This body joins the last two axes of a robot arm. It tilts in a fork about A5 and carries the A6 drive, which turns the tool. Datum: where the axes cross; x along A6 to the tool, z along A5.

- Fork faces: z ±39.
- A5 reducer output on z 20: Ø46, spigot 22, six M4 on Ø32 from 30°, 4 mm pin at 180°, pressed 6 deep into this body. Its Ø56 housing starts at z 24. Seal 56 × 66 × 5 round it.
- Near side: a gear cartridge, Ø48, slides in to z −22; four M3 on Ø38 at 60, 120, 240, 300°.
- A6 reducer on x 46: body Ø60, back to x 32, eight M3 on Ø67 from 22.5°.
- Two mitre gears, 22 mm across, mesh round the datum in grease.

Peaks: 43 N m about A5, 30 N m about A6. 10 kg tool, IP67. 100 a year.

Three bores meet in a small closed body that has to hold grease and keep water out, so it is one A356 casting, sand cast and then milled from both cheeks and the nose.

Round A5 it is a barrel of 40 mm radius. The machined cheeks lie at z ±37, 2 mm off the fork. From the nose face at x 46, a 60 mm bore takes the A6 reducer.

The gears get a 26 mm room in the middle, about 2 mm clear all round. The A5 output sits on a web 6 mm thick. No tool reaches its screws from the far side, so six 8 mm wells run from the cartridge's bore to the web, and the screws go in before the cartridge covers them. The pin's blind hole lies in the solid metal between two wells.

The web's 22 mm bore is cut in line with the 48 mm cartridge seat, because both carry parts that turn about A5.

The model, in CadQuery:

```python
"""Wrist body."""

import math
import cadquery as cq

PITCH = {3: 0.5, 4: 0.7, 5: 0.8, 6: 1, 8: 1.25, 10: 1.5}
CLEAR = {3: 3.4, 4: 4.5, 5: 5.5, 6: 6.6, 8: 9, 10: 11}
SUNK = {3: 6.5, 4: 8, 5: 10, 6: 11, 10: 20}  # counterbores
DOWEL_L = {3: 10, 4: 12, 5: 16, 6: 20, 8: 24}
LEAD = 0.5
STOCK = 3
DRAFT = 1.2
EIGHT = [22.5 + 45 * k for k in range(8)]
SIX = [30 + 60 * k for k in range(6)]
UNIT_A5 = dict(out=46, body=56, out_pcd=32, out_angles=SIX, spigot=22, pin=4, out_pins=[180])
UNIT_A6 = dict(body=60, length=32, pcd=67, screws=EIGHT)
SEAL_A5 = (56, 66, 5)
A5_FACE = 20
A5_WEB = 6
WRIST_ROWS = [(-40, -40, 40, -35, 35, 4), (6, -40, 40, -35, 35, 4), (26, -39, 39, -36, 36, 2.8), (49, -38, 38, -37, 37, 2.1)]
WRIST_FACE, WRIST_PAD, NOSE_X, A6_FACE = 37, 73, 46, 64
GEAR_ROOM, GEAR_WAY, CARTRIDGE_D, CARTRIDGE_Z = 26, 26, 48, 22
CARTRIDGE_PCD = 38
CARTRIDGE_SCREWS = (60, 120, 240, 300)


def section(x, y0, y1, z0, z1, n, slope):
    """The outline across X at x: y0 to y1 wide at z = 0, z0 to z1 high. n: 2 an ellipse, 6 nearly square. Both halves lean in by slope, the draft."""
    y, half, edges = (y0 + y1) / 2, (y1 - y0) / 2, []
    for high in (z1, z0):
        lean = min(slope * abs(high), 0.6 * half)
        turns = [k * math.pi / 400 for k in range(401)]
        rise = [abs(math.sin(t)) ** (2 / n) if 0 < k < 400 else 0 for k, t in enumerate(turns)]
        fine = [(y + (half - lean * r) * math.copysign(abs(math.cos(t)) ** (2 / n), math.cos(t)), high * r) for t, r in zip(turns, rise)]
        run = [0]
        for a, b in zip(fine, fine[1:]):
            run.append(run[-1] + math.dist(a, b))
        inner = []
        for k in range(1, 16):
            s = run[-1] * k / 16
            i = max(j for j, r in enumerate(run) if r <= s)
            f = (s - run[i]) / (run[i + 1] - run[i])
            inner.append([a + (b - a) * f for a, b in zip(fine[i], fine[i + 1])])
        ways = [cq.Vector(0, -lean, way * high).normalized() * (run[-1] / 16) for way in (1, -1)]
        points = [cq.Vector(x, *p) for p in (fine[0], *inner, fine[-1])]
        edges.append(cq.Edge.makeSpline(points, tangents=ways, parameters=list(range(17)), scale=False))
    return cq.Wire.assembleEdges(edges)


def barrel(row, depth):
    """Rows that close an end as a barrel about Z."""
    x, y0, y1, z0, z1, n = row
    y, out = (y0 + y1) / 2, []
    for f in (0.12, 0.2, 0.3, 0.4, 0.5, 0.6, 0.7, 0.8, 0.87, 0.93, 0.97, 0.99, 1):
        fz = 1 - (1 - f) ** 4 * 1.3
        out.append((x + depth * (1 - math.sqrt(1 - f * f)), y + (y0 - y) * f, y + (y1 - y) * f, z0 * fz, z1 * fz, n))
    return out


def even(rows):
    """Rows at even steps, on curves that pass through the given ones and never overshoot them."""
    steps = [math.hypot(b[0] - a[0], max(abs(v - u) for u, v in zip(a[1:5], b[1:5]))) for a, b in zip(rows, rows[1:])]
    rates = [[(v - u) / h for u, v in zip(a, b)] for a, b, h in zip(rows, rows[1:], steps)]
    slopes = [rates[0], *([2 * p * q / (p + q) if p * q > 0 else 0 for p, q in zip(a, b)] for a, b in zip(rates, rates[1:])), rates[-1]]
    out, count = [], min(max(round(sum(steps) / 11), 18), 52)
    for i in range(count):
        s, k = i * sum(steps) / (count - 1), 0
        while k < len(steps) - 1 and s > steps[k]:
            s, k = s - steps[k], k + 1
        t, h = s / steps[k], steps[k]
        out.append([(1 + 2 * t) * (1 - t) ** 2 * a + t * (1 - t) ** 2 * h * p + t * t * (3 - 2 * t) * b + t * t * (t - 1) * h * q
                    for a, b, p, q in zip(rows[k], rows[k + 1], slopes[k], slopes[k + 1])])
    return out


def body(rows, start):
    """A smooth solid along X through rows (x, y0, y1, z0, z1, n). Its start is closed as a barrel of that radius."""
    rows = even(barrel(rows[0], start) + rows[1:])
    near = [(rows[max(k - 1, 0)], rows[min(k + 1, len(rows) - 1)]) for k in range(len(rows))]
    steep = [min(math.hypot(1, max(abs(b[1] - a[1]), abs(b[2] - a[2])) / (b[0] - a[0])), 2) for a, b in near]
    return cq.Workplane(obj=cq.Solid.makeLoft([section(*r, math.tan(math.radians(DRAFT)) * s) for r, s in zip(rows, steep)]))


def polar(pcd, angles):
    return [(pcd / 2 * math.cos(math.radians(a)), pcd / 2 * math.sin(math.radians(a))) for a in angles]


def rod(d, z0, z1, at=((0, 0),)):
    return cq.Workplane("XY").workplane(offset=min(z0, z1)).pushPoints(list(at)).circle(d / 2).extrude(abs(z1 - z0))


def boss(d, z0, z1):
    """A cast boss: d across at z1, with draft toward z0."""
    high = abs(z1 - z0)
    foot = d / 2 + high * math.tan(math.radians(1.5 * DRAFT))
    return cq.Workplane(obj=cq.Solid.makeCone(foot, d / 2, high, cq.Vector(0, 0, z0), cq.Vector(0, 0, math.copysign(1, z1 - z0))))


def turned(profile):
    """A solid of revolution about Z through (diameter, z) points."""
    return cq.Workplane("XZ").polyline([(d / 2, z) for d, z in profile]).close().revolve(360, (0, 0, 0), (0, 1, 0))


def seat(d, mouth, floor):
    """A bore from mouth to floor, with a lead-in."""
    way = math.copysign(1, mouth - floor)
    return turned([(0, floor), (d, floor), (d, mouth - way * LEAD), (d + 2 * LEAD, mouth), (0, mouth)])


def tapped(m, depth):
    """A blind thread down from z = 0, drilled three pitches deeper."""
    core, drilled = m - PITCH[m], depth + 3 * PITCH[m]
    return turned([(0, 0), (m, 0), (m, -depth), (core, -depth), (core, -drilled), (0, -drilled - core / 2 * math.tan(math.radians(20)))])


def dowelled(d):
    """A blind reamed hole down from z = 0, for half a dowel."""
    drill, depth = d - 0.2, DOWEL_L[d] / 2 + 2.5
    return turned([(0, 0), (d, 0), (d, -depth + 1), (drill, -depth + 1), (drill, -depth - 1), (0, -depth - 1 - drill / 2 * math.tan(math.radians(20)))])


def along_x(tool):
    """Turns a tool made along Z to lie along X."""
    return tool.rotate((0, 0, 0), (0, 1, 0), 90)


def wrist_outside():
    wrist = body(WRIST_ROWS, start=40)
    for way in (1, -1):
        wrist = wrist.union(boss(WRIST_PAD, way * 12, way * (WRIST_FACE + STOCK)))
    return wrist


def wrist_inside():
    return (
        rod(CARTRIDGE_D - 2 * STOCK, -55, -CARTRIDGE_Z - STOCK)
        .union(rod(UNIT_A5["spigot"] - 2 * STOCK, -55, 55))
        .union(rod(UNIT_A5["body"] - 2 * STOCK, A5_FACE + 6, 55))
        .union(along_x(rod(GEAR_WAY, 0, NOSE_X + 25)))
    )


web = A5_FACE - A5_WEB
wrist = wrist_outside().cut(wrist_inside())
for way in (1, -1):
    wrist = wrist.cut(rod(90, way * WRIST_FACE, way * 50))
out_screws = polar(UNIT_A5["out_pcd"], UNIT_A5["out_angles"])
wrist = (
    wrist.cut(seat(SEAL_A5[1], WRIST_FACE, WRIST_FACE - SEAL_A5[2]))
    .cut(rod(UNIT_A5["body"] + 2, A5_FACE + 3, WRIST_FACE))
    .cut(rod(UNIT_A5["out"] + 1, A5_FACE, WRIST_FACE))
    .cut(seat(CARTRIDGE_D, -WRIST_FACE, -CARTRIDGE_Z))
    .cut(rod(GEAR_ROOM, -CARTRIDGE_Z, web))
    .cut(rod(UNIT_A5["spigot"], web, A5_FACE))  # centres the reducer, and is cut in line with the cartridge's seat
    .cut(rod(CLEAR[4], web, A5_FACE, out_screws))
    .cut(rod(SUNK[4], -CARTRIDGE_Z, web, out_screws))
)
for x, y in polar(UNIT_A5["out_pcd"], UNIT_A5["out_pins"]):
    wrist = wrist.cut(dowelled(UNIT_A5["pin"]).translate((x, y, A5_FACE)))
for x, y in polar(CARTRIDGE_PCD, CARTRIDGE_SCREWS):
    wrist = wrist.cut(tapped(3, 8).rotate((0, 0, 0), (1, 0, 0), 180).translate((x, y, -CARTRIDGE_Z)))
wrist = wrist.cut(along_x(rod(120, NOSE_X, NOSE_X + 10)))
wrist = wrist.cut(along_x(seat(UNIT_A6["body"], NOSE_X, A6_FACE - UNIT_A6["length"] - 0.5)))
for x, y in polar(UNIT_A6["pcd"], UNIT_A6["screws"]):
    wrist = wrist.cut(along_x(tapped(3, 8).translate((x, y, NOSE_X))))

result = wrist
```
